This is the stationary iron of a 400 kW, four-pole, 60 Hz alternator. All radii are from the shaft's axis.

- **Rotor:** 395 mm in diameter, with 460 mm of iron, at 1,800 rpm. The air gap is 2.5 mm. Each pole sends 0.070 Wb.
- **Winding:** 48 evenly spaced coil sides. Each is 14 mm wide with its insulation, and lies between radii 204 and 241 mm. It is laid in from the bore, in 1.8 mm wires, and closed by a wedge 2 mm thick.
- **Frame:** six steel ribs, 40 mm wide and 60° apart, carry the iron in a barrel of 624 mm bore. Their flat inner faces lie at 288 mm. Cooling air passes between iron and barrel.

A short circuit may twist the iron with up to 21 kN m, by estimate. The yearly number is 400.

The flux alternates at 60 Hz, so solid iron would heat up with eddy currents. I stack the core from 0.5 mm electrical steel. That takes 920 laminations a core, or 368,000 a year, which pays for a stamping die.

The bore is 400 mm, for the 2.5 mm gap. Each slot is 14 mm wide, but its mouth only 4 mm: the wires pass, and the tooth tips hold the wedge.

Outside, the core measures 580 mm, which leaves a 22 mm air passage to the barrel. Shallow grooves, 40.6 mm wide, seat the ribs. Behind the slots at least 47 mm of yoke remains. Half a pole's flux passes there: 0.035 / (0.047 × 0.46) = 1.6 T, before allowing for the insulation between laminations.

The stack is welded along its back, and so are the ribs. In a short circuit each rib takes 21,000 / 0.288 / 6 = 12 kN. Core and winding are impregnated together.

The model, in build123d:

```python
"""Stator core."""

import math
from build123d import *

X, Y, Z = Vector(1, 0, 0), Vector(0, 1, 0), Vector(0, 0, 1)
CUT = Mode.SUBTRACT


def evenly(count, start=0):
    return [start + 360 * k / count for k in range(count)]


BARREL_R = 320
CORE_X = (344, 804)
STATOR_R = 290
STATOR_BORE = 200
SLOTS = 48
SLOT_R = (204, 241)
SLOT_WIDTH = 14
SLOT_WEDGE_T = 2
RIB_ANGLES = evenly(6)
RIB_W = 40
RIB_SEAT = 288
AXES = {"X": X, "Y": Y, "Z": Z}


def spot(axis, u, v, along):
    """A point from its place along an axis and the two other coordinates, in the order x, y, z."""
    return Vector(*{"X": (along, u, v), "Y": (u, along, v), "Z": (u, v, along)}[axis])


def bent_line(points, radii, closed=False):
    """Straights through the points, with an arc of the given radius in each corner."""
    points, corners, edges = [Vector(p) for p in points], [], []
    for k, (p, r) in enumerate(zip(points, radii)):
        if r and (closed or 0 < k < len(points) - 1):
            a, b = (points[k - 1] - p).normalized(), (points[(k + 1) % len(points)] - p).normalized()
            half = math.acos(a.dot(b)) / 2
            corners.append((p + a * (r / math.tan(half)), p + (a + b).normalized() * (r / math.sin(half) - r), p + b * (r / math.tan(half))))
        else:
            corners.append((p,))
    for corner, following in zip(corners, corners[1:] + [corners[0] if closed else None]):
        if len(corner) == 3:
            edges.append(Edge.make_three_point_arc(*corner))
        if following and (following[0] - corner[-1]).length > 1e-6:
            edges.append(Edge.make_line(corner[-1], following[0]))
    return Wire(edges)


def sketch(axis, outline, along):
    """A face square to the axis; each corner is (u, v) or (u, v, radius)."""
    return Face(bent_line([spot(axis, *c[:2], along) for c in outline], [c[2] if len(c) > 2 else 0 for c in outline], True))


def oblong(u0, u1, v0, v1, r=0):
    return [(u0, v0, r), (u1, v0, r), (u1, v1, r), (u0, v1, r)]


def swung(outline, angle):
    c, s = math.cos(math.radians(angle)), math.sin(math.radians(angle))
    return [(u * c - v * s, u * s + v * c, *r) for u, v, *r in outline]


def prisms(axis, outlines, start, end, mode=Mode.ADD):
    extrude([sketch(axis, o, min(start, end)) for o in outlines], abs(end - start), AXES[axis], mode=mode)


def turned(profile, at=(0, 0, 0), way=X, mode=Mode.ADD):
    """A body of revolution; each corner is (along, radius) or (along, radius, fillet)."""
    plane = Plane(at, z_dir=way)
    corners = [plane.from_local_coords((c[1], 0, c[0])) for c in profile]
    revolve(Face(bent_line(corners, [c[2] if len(c) > 2 else 0 for c in profile], True)), Axis(at, way), mode=mode)


r0, r1, w = SLOT_R[0] - SLOT_WEDGE_T, SLOT_R[1], SLOT_WIDTH / 2
slot = [(-2, STATOR_BORE - 2), (2, STATOR_BORE - 2), (2, r0), (w, r0), (w, r1), (-w, r1), (-w, r0), (-2, r0)]
with BuildPart() as stack:
    turned(oblong(*CORE_X, STATOR_BORE, STATOR_R))
    prisms("X", [swung(slot, a) for a in evenly(SLOTS, 180 / SLOTS)], *CORE_X, CUT)
    prisms("X", [swung(oblong(-RIB_W / 2 - 0.3, RIB_W / 2 + 0.3, RIB_SEAT, BARREL_R), a) for a in RIB_ANGLES], *CORE_X, CUT)

result = stack.part
```
